Floor of a lift-off 16 litre disinfectant tank, with a mist passage up through the tank's middle. 1,000 a year.

Datum: the joint between tank and housing, on the axis.

- Tank shell, bonded on: inside 325 × 343 at z 0, leaning in 1 degree, with a shoulder at z 19.
- Housing: a rim 318 × 336 outside and 15 high centres the tank. Grommets of 10 bore, top at z 12, at x ±142, y -100 and 70, hold it down.
- A soft seal presses up at z 16, on an outline of 236 × 266.
- Mist hood below: radius 57 at z 10, narrowing to a 55 mm neck up to z 59.
- Collar above: socket 58.15 across and 8 deep, its floor at z 191.5.
- Outlet valve at x 85, y -85: 4 mm stem, 17 mm seal closing from above, with a push-on strainer of 30 bore over it. Below the floor, the stem's 12 mm foot has its top at z 9 and lifts 2.5 until it meets its guide; a spring of 8 bore round the guide presses the foot down.
- Full tanks get lifted. The tank must drain and stand on a table.

Any joint under the liquid can leak, so floor, dome and mist duct are one ABS moulding, and below the liquid's level only the edge is bonded. One long core forms the dome and the duct, which narrows from 58 to 53 inside.

The edge is a rim 19 tall and 2.5 thick that fits the shell with 0.5 for adhesive. It stands on the housing itself, so the bond carries the liquid only when a full tank is lifted: 160 N over about 25,000 mm², or 0.006 MPa.

The 3 mm floor is stiffened by eight radial ribs, 26 high at the dome. They slope away and stop short of the rim, so liquid drains round them.

Four pegs with a 10.4 bead snap into the grommets. They end 0.5 above the rim's foot, so a tank set down stands on its rim. The valve's seat is a raised bead 0.4 wide, on which a light spring can seal. Below it a fluted bore guides the stem. Three small posts grip the strainer: at the foot they span 30.38 in its 30 bore, a bite of 0.38. Two mouldings can vary by more than 0.08, so with a bite of only that the strainer could sit loose and come off the valve. A 0.5 chamfer round each tip brings the span there from 30.23 down to 29.24; without it the strainer wouldn't start over them.

The part in CadQuery (millimetres):

```python
"""Tank bottom. The brief's z 0 lies at z 541 here; x and y are the same."""

import math
import cadquery as cq

WALL, THIN_WALL, DRAFT = 3, 2.5, 1
SLOPE = math.tan(math.radians(DRAFT))
GROMMET_LIP = 2
BODY_W, BODY_L, BODY_R = 334, 352, 16
BODY_Z0 = 400
TANK_Z0 = 541
TANK_SKIRT = 2
BOND_GAP = 0.5
STEP_H = 15
STEP_PLAY = 0.5
STEP_INSET = TANK_SKIRT + BOND_GAP + THIN_WALL + STEP_PLAY
BODY_TOP = TANK_Z0 + 10
PEGS = [(x, y) for x in (142, -142) for y in (-100, 70)]  # they latch the tank down, and only the right way round
COLLAR_Z1 = 775
MAST_Z0 = COLLAR_Z1 - 40
DOWEL_D = 10
DOWEL_BEAD = 10.4
TANK_FLOOR_Z = TANK_Z0 + STEP_H + 1
TANK_BED_Z = TANK_FLOOR_Z + WALL
DOME_R, DUCT_R, DUCT_Z0 = 60, 29, 589
VALVE_AT = (85, -85)
POPPET_Z = TANK_FLOOR_Z - 8.5
STEM_D = 4
POPPET_FOOT = (12, 1.5)
POPPET_LIFT = 2.5
SEAT_D, SEAT_H = 11, 0.6
STRAINER_BORE = 30
STRAINER_POST = (3, 8, 0.5)  # diameter, height and the chamfer round its tip
STRAINER_BITE = 0.38  # more than two mouldings vary


def shifted(spots, x=0, y=0):
    return [(u + x, v + y) for u, v in spots]


def rod(d, z0, z1, at, draft):
    """A round boss or hole, d across at z0; with draft it narrows toward z1."""
    radii = [d / 2, d / 2 - abs(z1 - z0) * math.tan(math.radians(draft))][::1 if z1 > z0 else -1]
    return cq.Solid.makeCone(*radii, abs(z1 - z0), cq.Vector(*at, min(z0, z1)), cq.Vector(0, 0, 1))


def pad(w, l, z0, z1, draft=DRAFT):
    """A rectangular pad or pocket, w by l at z0; it narrows toward z1."""
    lean = abs(z1 - z0) * math.tan(math.radians(draft))
    return (
        cq.Workplane("XY", origin=(0, 0, z0))
        .rect(w, l)
        .workplane(offset=z1 - z0)
        .rect(w - 2 * lean, l - 2 * lean)
        .loft(ruled=True)
    )


def turned(points):
    """A profile (radius, z) revolved about Z."""
    return cq.Workplane("XZ").polyline(points).close().revolve()


def casing_size(z, inset):
    """Width, length and corner radius of the sprayer's outline at height z."""
    less = inset + (z - BODY_Z0) * SLOPE
    return BODY_W - 2 * less, BODY_L - 2 * less, BODY_R - inset


def casing(inset, z0, z1):
    """The tapering box that body and tank share."""
    w, l, r = casing_size(z0, inset)
    return pad(w, l, z0, z1).edges("not(<Z or >Z)").fillet(r)


DUCT_Z1 = MAST_Z0 - THIN_WALL
DUCT_TOP_R = DUCT_R - (DUCT_Z1 - DUCT_Z0) * SLOPE


def beaded_pin(length):
    """From the tip up to a grommet's top face; the short bead catches under the grommet."""
    return [(DOWEL_D / 2 - 1.2, -length), (DOWEL_BEAD / 2, -7.5), (DOWEL_BEAD / 2, -6.5), (DOWEL_D / 2, -5.9), (DOWEL_D / 2, 0)]


SEAL_Z = TANK_BED_Z + SEAT_H
DUCT_END_Z = DUCT_Z1 - 0.5  # short of the collar's floor, so that the bottom seats on the tank's shoulder
TANK_RIB_H, TANK_RIB_REACH = 26, 160
PEG_Z = BODY_TOP + GROMMET_LIP
PEG_L = PEG_Z - TANK_Z0 - 0.5  # a tank set down stands on its rim


def duct(grow):
    """The dome and duct as a solid, grown outward from the bore."""
    bend = (DUCT_R + grow, DUCT_Z0 + grow * 0.4)
    profile = (
        cq.Sketch()
        .polygon([
            (0, TANK_FLOOR_Z),
            (DOME_R + grow * 1.4, TANK_FLOOR_Z),
            bend,
            (DUCT_TOP_R + grow, DUCT_END_Z),
            (0, DUCT_END_Z),
            (0, TANK_FLOOR_Z),
        ])
        .vertices(cq.selectors.NearestToPointSelector((*bend, 0)))
        .fillet(8 - grow)
    )
    return cq.Workplane("XZ").placeSketch(profile).revolve()


# they stop short of the rim, so that the tank drains round them
rib_z = TANK_BED_Z + TANK_RIB_H
rib = pad(2 * TANK_RIB_REACH, 2, TANK_BED_Z, rib_z)
ribs = rib.rotate((0, 0, 0), (0, 0, 1), 22.5)
for k in range(1, 4):
    ribs = ribs.union(rib.rotate((0, 0, 0), (0, 0, 1), 22.5 + 45 * k))
ribs = ribs.cut(turned([(DOME_R, rib_z), (TANK_RIB_REACH + 1, TANK_BED_Z + 3), (TANK_RIB_REACH + 1, rib_z)]))

peg = turned([*shifted([(2.3, -PEG_L), *beaded_pin(PEG_L)], y=PEG_Z), (DOWEL_D / 2 + 0.3, TANK_FLOOR_Z), (2.1, TANK_FLOOR_Z)])
pegs = cq.Workplane("XY").pushPoints(PEGS).eachpoint(lambda loc: peg.val().moved(loc))

# it narrows by 0.07 for draft, and its chamfer lets the strainer start
d, h, tip = STRAINER_POST
post = turned(shifted([(0, 0), (d / 2, 0), (d / 2 - 0.07, h - tip), (d / 2 - 0.07 - tip, h), (0, h)], y=TANK_BED_Z))
posts = (
    cq.Workplane("XY")
    .polarArray((STRAINER_BORE - d + STRAINER_BITE) / 2, 0, 360, 3)
    .eachpoint(lambda loc: post.val().moved(loc))
    .translate((*VALVE_AT, 0))
)

guide_z = POPPET_Z + POPPET_FOOT[1] + POPPET_LIFT
bottom = (
    casing(TANK_SKIRT + BOND_GAP, TANK_Z0, TANK_BED_Z)  # its own rim stands on the body, so that the bond doesn't carry the liquid
    .cut(casing(STEP_INSET - STEP_PLAY, TANK_Z0 - 1, TANK_FLOOR_Z))
    .union(ribs)
    .union(pegs)
    .union(duct(THIN_WALL))
    .cut(duct(0))
    .union(rod(SEAT_D + 1.6, TANK_BED_Z, SEAL_Z, VALVE_AT, draft=45))  # the valve's seat, a bead 0.4 wide
    .cut(rod(SEAT_D - 1.6, TANK_BED_Z, SEAL_Z, VALVE_AT, draft=-45))
    .union(posts)
    .union(rod(STEM_D + 3.6, TANK_FLOOR_Z, guide_z, VALVE_AT, draft=0.6))
    .cut(rod(STEM_D + 0.5, guide_z, SEAL_Z, VALVE_AT, draft=0.5))
)
for size in ((8.2, 2.4), (2.4, 8.2)):  # outlet flutes
    bottom = bottom.cut(pad(*size, guide_z, SEAL_Z, draft=0.6).translate((*VALVE_AT, 0)))

result = bottom
```
